A small hydraulic cylinder presses plugs into valve bodies. It needs a stand that holds it on a sliding deck.

- Heights are measured from the deck, sideways distances from the cylinder's axis.
- The axis lies 31 mm up. The cylinder is 40 mm square and bolts to the stand's rear face with four M5 screws on a 28 mm square. Its rod is 14 mm thick and passes through the stand.
- A disc of 36 mm on the rod comes back to 17 mm in front of the cylinder's mounting face.
- That face is flush with the deck's rear edge. The deck has two holes for M6 screws from below, 8 mm to each side of the axis and 10 mm in front of that edge.
- When it presses, the cylinder pulls the stand rearward with 2435 N, at most 3409 N.

Indoor use, with some oil. The yearly number is 10.

The returning disc leaves 17 mm, so the stand is a plate 16 mm thick, with 1 mm to spare. It is milled from mild steel and zinc-plated.

The pull tips it about its rear edge. Its two M6 screws stand 10 mm in front of that edge, so each takes 2435 x 31 / 10 / 2 = 3.8 kN, and 5.3 kN at the highest load. That calls for high-tensile screws, and for threads 12.5 mm deep in the foot. Bending at the foot, with about 40 mm of width left beside the threads, is 2435 x 31 / 1707 = 44 MPa.

The plate is 52 mm wide and 50 high. A 17 mm hole clears the rod, and four M5 threads go right through around it. The upper corners are rounded to 16 mm, which leaves 1.8 mm of metal outside the upper threads.

CAD program (CadQuery, mm):

```python
"""Press mount. Drawn lying: x from the cylinder's axis, y up from the deck, z forward from the face that the cylinder bolts to."""

import math
import cadquery as cq

SIDES = (-1, 1)
M5 = (5, 0.8)
M6 = (6, 1)
TAP_DRILL = {3: 2.5, 4: 3.3, 5: 4.2, 6: 5, 8: 6.8, 16: 14, 9.728: 8.8}
PART_FOOT = 44
PART_PLUG = (17, -13)
PRESS_T = 12
CAR_H = 16
CARRIAGE_T = 16
CARRIAGE_TOP = PRESS_T + CAR_H + CARRIAGE_T
SHUTTLE_Z = CARRIAGE_TOP + PART_FOOT
PLUG_Z = SHUTTLE_Z + PART_PLUG[1]
PLUG_SCREW = 8
MOUNT = (52, 16, 50)
MOUNT_R = 16
PLUG_SCREW_IN = 6
PRESS_BOLTS = [(a * 14, b * 14) for a in SIDES for b in SIDES]


def point_of(d):
    """Length of a 118 degree drill point."""
    return d / 2 / math.tan(math.radians(59))


def tap(at, thread, depth):
    """Blind tapped hole along y, drilled three pitches deeper than the thread."""
    d, core, drilled = thread[0], TAP_DRILL[thread[0]], depth + 3 * thread[1]
    return (
        cq.Workplane("XY", origin=at)
        .polyline([(0, 0), (d / 2, 0), (d / 2, depth), (core / 2, depth), (core / 2, drilled), (0, drilled + point_of(core))])
        .close()
        .revolve(360, (0, 0, 0), (0, 1, 0))
    )


width, t, height = MOUNT
axis = PLUG_Z - CARRIAGE_TOP
mount = (
    cq.Workplane("XY")
    .box(width, height, t, centered=(True, False, False))
    .edges("|Z").edges(">Y")
    .fillet(MOUNT_R)
    .faces(">Z")
    .workplane(origin=(0, axis, 0))
    .hole(17)
    .pushPoints(PRESS_BOLTS)
    .hole(M5[0])
)
for s in SIDES:
    mount = mount.cut(tap((s * PLUG_SCREW, 0, t - PLUG_SCREW_IN), M6, 12.5))

result = mount
```
